- The eye by which a 400 kg glass lifter hangs on a crane hook.
- Hook: needs an opening at least 50 mm wide and 60 mm high, and accepts a bar up to 22 mm thick.
- It joins the head of the lift arm, a steel tube 60.3 mm wide and 41.3 mm deep in the direction of pull. Its corners are rounded to 6 mm, so each side is flat for 29 mm. The opening starts at the head's top.
- Load 4.6 kN, proof loaded 25% higher. The pull may lean about 10° out of the eye's plane.
- It joins the head for good, and is then painted. Used outdoors.
- 300 a year.

Round bar suits a hook best, and a U of it can lie against both sides of the head, where long welds carry the pull in shear. That fixes the inside width at 60.3 mm, more than the hook asks.

I choose 19 mm bar. Taken as a straight beam between the legs, the crown sees 4.6 kN × 79.4 mm / 4 = 91 N m, or 134 MPa. That is the pessimistic view, and S355 carries it 2.6 times. Anything over 22 mm wouldn't enter the hook.

The bar is bent 180° over one former at 39.7 mm centreline radius. The legs run 97 mm straight: 15 mm stands out below the head, 41 mm passes its side and is welded along the 29 mm that is flat, and 41 mm rises above it. With the bend's inside radius of 30 mm, that leaves 71 mm of height for the hook.

The part in CadQuery (millimetres):

```python
"""Bail. x runs from the ends of the legs toward the crown; the head's top lies at x = 56.
BAIL_FOOT and BAIL_TOP are measured up the lift arm from the pin at its lower end."""

import cadquery as cq

LIFT_WIDTH = 60.325
BAIL_D = 19.05
BAIL_FOOT = 578
BAIL_TOP = 724
BAIL_R = (LIFT_WIDTH + BAIL_D) / 2
BAIL_LEG = BAIL_TOP - BAIL_FOOT - BAIL_R - BAIL_D / 2

path = (
    cq.Workplane("XY")
    .moveTo(0, -BAIL_R)
    .lineTo(BAIL_LEG, -BAIL_R)
    .threePointArc((BAIL_LEG + BAIL_R, 0), (BAIL_LEG, BAIL_R))
    .lineTo(0, BAIL_R)
)

bail = (
    cq.Workplane("YZ")
    .center(-BAIL_R, 0)
    .circle(BAIL_D / 2)
    .sweep(path)
)

result = bail
```
